The moving half of a folding drone arm joins a 40 mm tube to a hinge. Take the arm's axis as datum, in the inboard rest face, outboard positive.

It works in a channel 48 wide between plates 25 above and below; the lower plate is notched so the arm can swing down 75°. The hinge pin is 6 mm, at +7 and 17 below the axis. The channel's back wall lies in the rest face. A shoulder screw with M5 thread, 9.5 long, enters each side 18 above the pin and ends the fold. From above, at +9, a lock screw brings down a tapered 6 mm dog, 5 long, and its shoulder should land 24 above the axis. The arm may hang 3° low when the dog enters.

The tube has a horizontal M4 cross hole 37 from its end. Three motor wires run through and flex at the fold. Thrust gives 34 N m at the hinge. 1,800 a year.

Everything is set from one block, so it is milled from 6061-T6. The hinge end is 47.6 × 48 mm and 20 long, giving 0.2 mm each side in the channel and a top face where the lock's shoulder lands.

The lower inboard edge has an 8 mm radius. A square corner there lies 9.9 mm from the pin and would jam on the back wall, only 7 mm away. The flat face above it bears on that wall under thrust.

Outboard, a 44 mm collar runs to 66 mm. Its bore is 40.3 mm, which leaves a 0.15 mm epoxy line, and starts at +17, so the tube's cross hole meets a 4.1 mm bolt hole at +54. The bolt backs up the bond.

The wires pass a 24 mm port whose inboard edge is rounded to 3 mm, because they bend over it. The dog's hole is 6 mm, 8 deep, with a 7 mm countersunk mouth to catch the dog's taper.

CAD program (build123d, mm):

```python
"""Knuckle. Origin on the arm's axis, in the heel."""

from build123d import *

M4_CLOSE = 4.1  # for bolts and pins that key a tube against turning
BOND_PLAY = 0.3  # on the diameter: an epoxy line of 0.15, which also takes up the tube's tolerance
LEAD_IN = 0.5
ARM_D = 40
YOKE_BACK = 124
KNUCKLE_W, KNUCKLE_H, KNUCKLE_CORNER = 47.6, 48, 5
KNUCKLE_BLOCK, KNUCKLE_L, KNUCKLE_FLOOR = 20, 66, 17
COLLAR_D, KNUCKLE_PORT, PORT_EDGE, HEEL_R, HEEL_CHAMFER = 44, 24, 3, 8, 2
PIN_D = 6
PIN_EDGE = 7
PIVOT_Z = PIN_EDGE - KNUCKLE_H / 2
CROSS_BOLT_R = 178
STOP_R = 18
STOP_THREAD = 5
LOCK_R, DOG_D, LOCK_HOLE_DEPTH, LOCK_MOUTH = 133, 6, 8, 7

with BuildPart() as part:
    with BuildSketch(Plane.YZ):
        RectangleRounded(KNUCKLE_W, KNUCKLE_H, KNUCKLE_CORNER)
    extrude(amount=KNUCKLE_BLOCK)
    with BuildSketch(Plane.XZ) as heel:
        Rectangle(KNUCKLE_BLOCK, KNUCKLE_H, align=(Align.MIN, Align.CENTER))
        fillet(heel.vertices().group_by(Axis.X)[0].sort_by(Axis.Y)[0], HEEL_R)
        chamfer(heel.vertices().group_by(Axis.Y)[-1].sort_by(Axis.X)[0], HEEL_CHAMFER)
    extrude(amount=KNUCKLE_W, both=True, mode=Mode.INTERSECT)
    with BuildSketch(Plane.YZ.offset(KNUCKLE_BLOCK)):
        Circle(COLLAR_D / 2)
    extrude(amount=KNUCKLE_L - KNUCKLE_BLOCK)
    with Locations(Plane.YZ.offset(KNUCKLE_L)):
        CounterBoreHole(KNUCKLE_PORT / 2, (ARM_D + BOND_PLAY) / 2, KNUCKLE_L - KNUCKLE_FLOOR)
    chamfer(part.edges().group_by(Axis.X)[-1], LEAD_IN)
    fillet(part.edges().filter_by(GeomType.CIRCLE).filter_by(lambda edge: edge.is_closed).sort_by(Axis.X)[0], PORT_EDGE)  # the wires bend over this edge
    with Locations(Plane.XZ * Pos(PIN_EDGE, PIVOT_Z + STOP_R)):
        Hole(STOP_THREAD / 2)
    with Locations(Plane.XZ * Pos(PIN_EDGE, PIVOT_Z)):
        Hole(PIN_D / 2)
    with Locations(Plane.XZ * Pos(CROSS_BOLT_R - YOKE_BACK, 0)):
        Hole(M4_CLOSE / 2)
    with Locations((LOCK_R - YOKE_BACK, 0, KNUCKLE_H / 2)):
        CounterSinkHole(DOG_D / 2, LOCK_MOUTH / 2, LOCK_HOLE_DEPTH, 90)

result = part.part
```
